Datum: centre of the underside; x across, y along, z up (mm).
- Job: lower shell of a kitchen dispenser for two wrap rolls; lies in a drawer, held by two 3.5 x 15 countersunk screws.
- Upper housing: rim 187 x 409 at z 24, 2 mm thick. Its bosses take 2.9 x 13 screws from below and end at z 22.5 (x ±82, y -175 and 186) and z 38.5 (x 0, y -165, -12, 165). Its centre beam, underside z 46.8, needs support under 50 N; the beam's side walls reach down to z 34 at x ±17 to ±19, with 4 mm notches at y -120, -48, 24 and 96.
- Spindles: 13 mm journals at x ±45, z 26.4, shoulders at y -182.2 and 163.8; they lift out upward with 46 mm rolls.
- Lids: 7 mm hinge pins at x ±25, z 48.9, y -198.4 to -192.4 and 169 to 179 when shut, in seats open below; a skirt of 5.9 radius surrounds that axis. A 1.5 mm cheek, lower corner x ±75.1, z 30.5 and outer edge rising to x ±77.1, z 36.5, slides from y -192.4 to -188.6 and should click, under 15 N. Shut, each lid rests on its cheeks' lower edges, z 33.3, at x ±66.
- Rails: 5.9 mm ends at x ±88, z 43.2, y -202.4 to -200.4, seats open below.
- 60,000 a year.

Nearly everything here is support from below, so the base is a tray with ribs standing in it, all in one line of draw. It is injection-moulded in ABS with 2 mm walls that spread from 181 x 404 mm at the floor to 187 x 409 mm at the rim.

The cradles are ribs 2 mm thick at the foot, with a 13.5 mm wide seat. A 45 degree ramp on the outer side guides a full roll down. A spine at x ±25 rises at both ends to close the hinge seats. Four saddles carry the centre beam and clear the lids' skirts by 0.4 mm. Posts close the rail seats.

The click comes from an upright post, 14 mm wide and 1.2 mm thick at its top. It stands about 30 mm free, so it bends as the cheek passes its ridge.

Hollow towers, 9.6 mm across at the top, let the short case screws reach the bosses. The floor is doubled to 4 mm round the two countersunk holes, so the heads sit flush.

The part in FreeCAD (millimetres):

```python
"""Base."""

import math

import FreeCAD as App
import Part
from FreeCAD import Vector

LENGTH, WIDTH, HEIGHT = 409, 187, 61.8
WALL = 2
DRAFT = 1
RIB_DRAFT = 0.5
PLAY = 0.25
SIDE, END = WIDTH / 2, LENGTH / 2
SEAM = 24
END_IN = 200.5
CORNER = 1.5
EDGE_R = 0.5
FLOOR_WIDTH, FLOOR_LENGTH = 181, 404
BAY_NEAR = -192.4
BAY_FAR = 172.8
GROOVE_Z = 48.8
SPINDLE = (45, 26.4)
SPINDLE_Y = -9.2
TUBE_LONG = 283
CAP_LONG = 31.5
JOURNAL_D = 13
CRADLE_TOP, CRADLE_RAMP, END_PLAY, SEAT_X, SPINE_TOP = 33, 45, 0.7, 66, 8
CRADLE_Y = [SPINDLE_Y + way * (TUBE_LONG / 2 + CAP_LONG + END_PLAY + WALL / 2) for way in (-1, 1)]
HINGE = (25, 48.9)
SHIFT = 3.8
CHEEK = 1.5
GUSSET_Y = (-120, -48, 24, 96)
SKIRT_R, SADDLE_X, SADDLE_W = 5.9, 20.8, 1.6  # the lids' skirts lie over a saddle of the base at each GUSSET_Y
PIN_D = 7
PIN_PLAY = 0.4
SEAT_END = 198.7
CHEEK_Z = SPINDLE[1] + JOURNAL_D / 2 + 0.4
DETENT = (74.85, BAY_NEAR + (CHEEK + SHIFT) / 2)  # the ridge of a springy post in the base, which the near cheek clicks past
DETENT_TOP, DETENT_RIDGE, DETENT_RAMP, DETENT_T, DETENT_W = 32.7, 1.1, 35, 1.2, 14
ROD, ROD_D = (88, 43.2), 5.9  # the rails
SOCKET_SKIN = 1.1
CORNER_SCREWS = [(a * 82, y, 22.5) for a in (1, -1) for y in (-175, 186)]  # where base and upper housing meet
LAND_SCREWS = [(0, y, 38.5) for y in (-165, -12, 165)]
SCREWS = CORNER_SCREWS + LAND_SCREWS
CLEAR_D = 3.2
TOWER_D = 9.6
TOWER_WALL = 1.6
FIXING_X, FIXING_D, FIXING_HEAD = 66, 4, 7.4  # for two 3.5 x 15 countersunk chipboard screws into the drawer
LOCATOR_Y, LOCATOR_W, LOCATOR_H = (-120, 0, 120), 1.6, 4


def lean(height, angle=DRAFT):
    return height * math.tan(math.radians(angle))


def taper(a, b, z0, z1, angle=DRAFT):
    """A drafted outline, from a to b at z0, whose sides lean in toward z1."""
    step = lean(abs(z1 - z0), angle)
    return [(a, z0), (b, z0), (b - step, z1), (a + step, z1)]


def both_sides(corners):
    return [(x, -y) for x, y in corners] + corners[::-1]


def feature(front, side):
    """The solid that has the front view (x, z) and the side view (y, z), each a list of corners."""
    front_wire = Part.makePolygon([Vector(x, -LENGTH, z) for x, z in front + front[:1]])
    side_wire = Part.makePolygon([Vector(-LENGTH, y, z) for y, z in side + side[:1]])
    across = Part.Face(side_wire).extrude(Vector(2 * LENGTH, 0, 0))
    return Part.Face(front_wire).extrude(Vector(0, 2 * LENGTH, 0)).common(across)


def u_shape(centre, radius, z, angle=DRAFT):
    """A trough along y: a half circle on sides that spread up toward z."""
    x, low = centre
    spread = radius + lean(z - low, angle)
    left, right = Vector(x - radius, -LENGTH, low), Vector(x + radius, -LENGTH, low)
    arc = Part.Arc(left, Vector(x, -LENGTH, low - radius), right).toShape()
    sides = Part.makePolygon([right, Vector(x + spread, -LENGTH, z), Vector(x - spread, -LENGTH, z), left])
    return Part.Face(Part.Wire([arc, *sides.Edges])).extrude(Vector(0, 2 * LENGTH, 0))


def rounded_rectangle(width, length, radius, z):
    x, y = width / 2 - radius, length / 2 - radius
    arcs = [
        Part.makeCircle(radius, Vector(a * x, b * y, z), Vector(0, 0, 1), start, start + 90)
        for a, b, start in ((1, 1, 0), (-1, 1, 90), (-1, -1, 180), (1, -1, 270))
    ]
    edges = []
    for arc, following in zip(arcs, arcs[1:] + arcs[:1]):
        edges += [arc, Part.makeLine(arc.Vertexes[-1].Point, following.Vertexes[0].Point)]
    return Part.Wire(edges)


def tray(inset):
    """The base's outer body, or with an inset the room in it."""
    outlines = []
    for z in (inset, SEAM):
        width, length = (low + (high - low) * z / SEAM - 2 * inset for low, high in ((FLOOR_WIDTH, WIDTH), (FLOOR_LENGTH, LENGTH)))
        outlines.append(rounded_rectangle(width, length, EDGE_R if inset else CORNER, z))
    body = Part.makeLoft(outlines, True)
    floor = min(body.Faces, key=lambda face: face.CenterOfMass.z)
    return body.makeFillet(0.4 if inset else 1, floor.Edges)


def towers(hollow=False):
    """The screw towers, or the hollows in them."""
    radius = TOWER_D / 2 - TOWER_WALL * hollow
    return [Part.makeCone(radius + lean(z), radius, z - WALL * hollow, Vector(x, y, 0)) for x, y, z in SCREWS]


def detent_outline(grow, z):
    """The detent's outline at z, with every side moved out by grow."""
    angle = 90 - DETENT_RAMP
    start = 0.2 + grow / math.cos(math.radians(angle))
    ridge = DETENT_RIDGE - grow
    corners = both_sides([
        (-grow, start + lean(-grow, angle)),
        (ridge, start + lean(ridge, angle)),
        (ridge, DETENT_W / 2 + grow),
        (DETENT_RIDGE + DETENT_T + grow, DETENT_W / 2 + grow),
    ])
    return Part.makePolygon([Vector(DETENT[0] + x, DETENT[1] + y, z) for x, y in corners + corners[:1]])


def make_ribs():
    pin, post, foot = HINGE[1] - (PIN_D + PIN_PLAY) / 2, ROD[0] - ROD_D / 2, WALL / 2
    in_side = [(FLOOR_WIDTH / 2 - 1, foot), (SIDE - 1, SEAM), (SIDE - WALL - PLAY, SEAM)]
    in_end = [(FLOOR_LENGTH / 2 - 1, foot), (END - 1, SEAM), (END - WALL - PLAY, SEAM)]

    def spine_end(way, bay_end, cradle):
        return [*[(way * y, z) for y, z in in_end], (way * (SEAT_END - 0.5), pin), (bay_end + way * 0.4, pin), (bay_end + way * 0.2, CRADLE_TOP),
                (cradle + way * 0.5, CRADLE_TOP), (cradle, SPINE_TOP)]

    # the spine, whose tall ends close the upper housing's hinge seats
    spine = feature(
        taper(HINGE[0] - 0.9, HINGE[0] + 0.9, pin, foot, -RIB_DRAFT),
        spine_end(1, BAY_FAR, CRADLE_Y[1]) + spine_end(-1, BAY_NEAR, CRADLE_Y[0])[::-1],
    )
    ribs = []

    centre, radius = (SPINDLE[0], SPINDLE[1] + PLAY), JOURNAL_D / 2 + PLAY
    trough = u_shape(centre, radius, HEIGHT, 8)
    # a full roll comes down this ramp, past the open lid
    ramp = Part.makeBox(radius, 2 * LENGTH, HEIGHT, Vector(centre[0], -LENGTH, centre[1]))
    ramp.rotate(Vector(centre[0], 0, centre[1]), Vector(0, 1, 0), CRADLE_RAMP)
    for y, seat in zip(CRADLE_Y, ((BAY_NEAR + 0.1, CRADLE_Y[0] + 0.5), (CRADLE_Y[1] - 0.5, BAY_FAR - 0.1))):
        cradle = feature(
            taper(HINGE[0] - WALL, SEAT_X + WALL, foot, CRADLE_TOP),
            taper(y - WALL / 2, y + WALL / 2, foot, CRADLE_TOP, RIB_DRAFT),
        )
        ribs.append(cradle.cut(trough).cut(ramp))
        # the lid's cheek rests on it
        ribs.append(feature(taper(SEAT_X - WALL / 2, SEAT_X + WALL / 2, foot, CHEEK_Z, RIB_DRAFT), taper(*seat, foot, CHEEK_Z, RIB_DRAFT)))

    for y in LOCATOR_Y:  # these keep the side walls in line
        top = SEAM + LOCATOR_H
        ribs.append(feature(
            [(post, foot), *in_side, (SIDE - WALL - PLAY - 0.1, top - 1), (SIDE - WALL - 1, top), (post + 2, top)],
            taper(y - LOCATOR_W / 2, y + LOCATOR_W / 2, foot, top, RIB_DRAFT),
        ))

    # carries the centre beam, and clears the skirts of both lids
    top = GROOVE_Z - WALL - 0.1
    skirt = Part.makeCylinder(SKIRT_R + PIN_PLAY, 2 * LENGTH, Vector(HINGE[0], -LENGTH, HINGE[1]), Vector(0, 1, 0))
    for y in GUSSET_Y:
        saddle = feature(
            [(0, foot), (SADDLE_X + lean(top, RIB_DRAFT), foot), (SADDLE_X, top), (0, top)],
            taper(y - SADDLE_W / 2, y + SADDLE_W / 2, top, foot, -RIB_DRAFT),
        )
        ribs.append(saddle.cut(skirt))

    top, back = ROD[1] - ROD_D / 2, END - SOCKET_SKIN - PLAY  # the post under the rod's near end
    ribs.append(feature(
        [(post - 0.3, foot), *in_side[:2], (post + ROD_D + 0.05, SEAM), (post + ROD_D - 0.1, top), (post + 0.1, top)],
        [(-y, z) for y, z in ((END_IN - 1.5, foot), *in_end[:2], (back, SEAM), (back - lean(top - SEAM), top), (END_IN, top), (END_IN - 0.2, SEAM))],
    ))

    # the detent
    grow = lean(DETENT_TOP - foot, RIB_DRAFT)
    ribs.append(Part.makeLoft([detent_outline(grow, foot), detent_outline(0, DETENT_TOP)], True, True))

    half = spine.multiFuse(ribs)
    return half.fuse(half.mirror(Vector(0, 0, 0), Vector(1, 0, 0))).removeSplitter()


def make_base():
    base = tray(0).cut(tray(WALL)).fuse(make_ribs()).multiFuse(towers()).cut(towers(hollow=True))
    clearance = [Part.makeCylinder(CLEAR_D / 2, WALL, Vector(x, y, z - WALL)) for x, y, z in SCREWS]
    base = base.cut(clearance)

    top, head = 2 * WALL, FIXING_HEAD / 2
    for x in (-FIXING_X, FIXING_X):
        pad = Part.makeCylinder(head + 1, WALL, Vector(x, SPINDLE_Y, WALL))
        hole = Part.makeCylinder(FIXING_D / 2, top, Vector(x, SPINDLE_Y, 0))
        countersink = Part.makeCone(0, head, head, Vector(x, SPINDLE_Y, top - head))
        base = base.fuse(pad).cut(hole.fuse(countersink))
    return base.removeSplitter()


result = make_base()
Part.show(result)
```
